- Gives a stair-climbing robot's track its grip. One sits across the belt at every 48 mm.
- Belt: rubber-faced, 100 mm wide, flat where the part sits, and bent to a radius of about 120 mm as it rounds the wheels.
- Midway between some of these parts lie screw heads, 5.7 mm across, which a key must reach.
- Load: on a stair nosing a single one may take the whole pull of its track, 285 N, at its tip.
- Concrete, carpet, wet steel and grit, -10 to 40 °C.
- 45 on each of two tracks: 3,600 a year. Money for only a small tool.

At its tip the pull tries to peel the cleat off the belt, so the foot matters most. With 285 N at 9.7 mm height, a foot as narrow as the 7 mm blade would see about 3.5 MPa at the edge of its bond. I spread it to 14 mm, and that falls to about 0.9 MPa. The flank runs into the foot with a 3 mm radius.

The blade stays 7 mm thick, so it can enter the corner of a step and flex. A foot of 14 mm also lets the belt bend on the wheels, and leaves 34 mm between cleats for the key.

It is natural rubber, pressed in a small open mould under a flat plate, and the flat back is then vulcanised to the belt. One piece is 98 mm long, 1 mm short of each belt edge, and its upper corners are rounded to 7 mm so that they don't tear when the robot turns.

The part in FreeCAD (millimetres):

```python
"""Track cleat. It is moulded singly, and vulcanised onto the belt in a jig."""

import math

import FreeCAD as App
import Part
from FreeCAD import Vector

CLEAT_H = 9.7
CLEAT_W = 7
CLEAT_L = 98
CLEAT_END_R = 7
CLEAT_FOOT, CLEAT_LAND, CLEAT_BLEND = 14, 0.5, 3  # its foot spreads for the bond


def outline(corners):
    """A face in XY through corners (x, y) or (x, y, radius)."""
    points = [Vector(c[0], c[1], 0) for c in corners]
    turns = []
    for i, corner in enumerate(corners):
        point = points[i]
        if len(corner) < 3:
            turns.append((point, None, point))
            continue
        radius = corner[2]
        back = (points[i - 1] - point).normalize()
        ahead = (points[(i + 1) % len(points)] - point).normalize()
        half_angle = back.getAngle(ahead) / 2
        setback = radius / math.tan(half_angle)
        middle = (back + ahead).normalize() * (radius / math.sin(half_angle) - radius)
        turns.append((point + back * setback, point + middle, point + ahead * setback))

    edges = []
    for i, (start, middle, end) in enumerate(turns):
        edges.append(Part.LineSegment(turns[i - 1][2], start).toShape())
        if middle is not None:
            edges.append(Part.Arc(start, middle, end).toShape())
    return Part.Face(Part.Wire(edges))


def both_ends(half):
    """Corners on the +x side, followed by their mirror images."""
    return [*half, *((-x, *rest) for x, *rest in reversed(half) if x)]


flank = [(CLEAT_FOOT / 2, 0), (CLEAT_FOOT / 2, CLEAT_LAND), (CLEAT_W / 2, CLEAT_BLEND, CLEAT_BLEND), (CLEAT_W / 2, CLEAT_H, 1.5)]
section = outline(both_ends(flank))
section.Placement = App.Placement(Vector(-CLEAT_L / 2, 0, 0), App.Rotation(Vector(1, 1, 1), 120))
cleat = section.extrude(Vector(CLEAT_L, 0, 0))

side = outline(both_ends([(CLEAT_L / 2, 0), (CLEAT_L / 2, CLEAT_H + 0.5, CLEAT_END_R)]))
side.Placement = App.Placement(Vector(0, CLEAT_FOOT, 0), App.Rotation(Vector(1, 0, 0), 90))
cleat = cleat.common(side.extrude(Vector(0, -2 * CLEAT_FOOT, 0))).removeSplitter()

result = cleat
Part.show(result)
```
